Design the plate that a swivel castor bolts to, one in each front corner of a driverless truck's chassis. All sizes are from the castor's swivel axis.

- Castor: top plate 135 across the truck by 110 along it, 8 thick, with holes for M10 at 105 x 80. It trails 38 mm and is rated at 500 kg, so take 4.9 kN upwards.
- The chassis side plate is 107 mm outboard and the rear wall 175 mm behind. Both are steel.
- The drive turns about an axis 295 mm inboard and 40 mm ahead, and sweeps a radius of 170 mm.
- On the left-hand plate two 15 mm ribs of the drive's suspension stand on top, within 45 mm of the side plate. Their thrust lies in the plate's own plane.
- The castor is changed from below, with no access above.

Yearly need: 400.

Two walls meet at this corner, so a flat plate welded to both is stiff without ribs of its own. As a safe check I let the side plate hold it alone: 4.9 kN x (107 + 38) mm = 710 N m on a section 255 x 12, which gives 116 MPa. S355 carries that easily.

The 12 mm also serves the screws. There is no access above for nuts, so the four holes are tapped M10, and an M10 x 20 through the castor's plate fills the whole depth.

The plate is laser-cut. It reaches 80 mm inboard and 80 mm forward of the swivel axis, which covers the castor's plate and stays 45 mm outside the drive's sweep. The free inner corner has a 25 mm radius. The same blank, turned over, serves the other side.

The part in OpenSCAD (millimetres):

```openscad
// Castor deck.

$fn = 96;

HALF = 412;  // over the side plates
PLATE = 10;  // side plates and rear wall
INSIDE = HALF - PLATE;
WALL_Y = 460;
CASTOR_X = 295;
CASTOR_Y = 285;
CASTOR_HOLES = [for (x = [-52.5, 52.5], y = [-40, 40]) [x, y]];
CASTOR_DECK_T = 12;

CORNER = -80;
CORNER_R = 25;
eps = 0.01;

module outline() {
    x1 = INSIDE - CASTOR_X;
    y1 = WALL_Y - CASTOR_Y;
    hull() {
        translate([CORNER + CORNER_R, CORNER + CORNER_R])
            circle(r = CORNER_R);
        polygon([
            [CORNER + CORNER_R, CORNER],
            [x1, CORNER],
            [x1, y1],
            [CORNER, y1],
            [CORNER, CORNER + CORNER_R]
        ]);
    }
}

module hole(d, z0, z1, at = [[0, 0]]) {
    for (p = at)
        translate([p[0], p[1], z0 - eps])
            cylinder(d = d, h = z1 - z0 + 2 * eps);
}

difference() {
    translate([0, 0, -CASTOR_DECK_T / 2])
        linear_extrude(height = CASTOR_DECK_T)
            outline();
    hole(10, -CASTOR_DECK_T / 2, CASTOR_DECK_T / 2, CASTOR_HOLES);
}
```
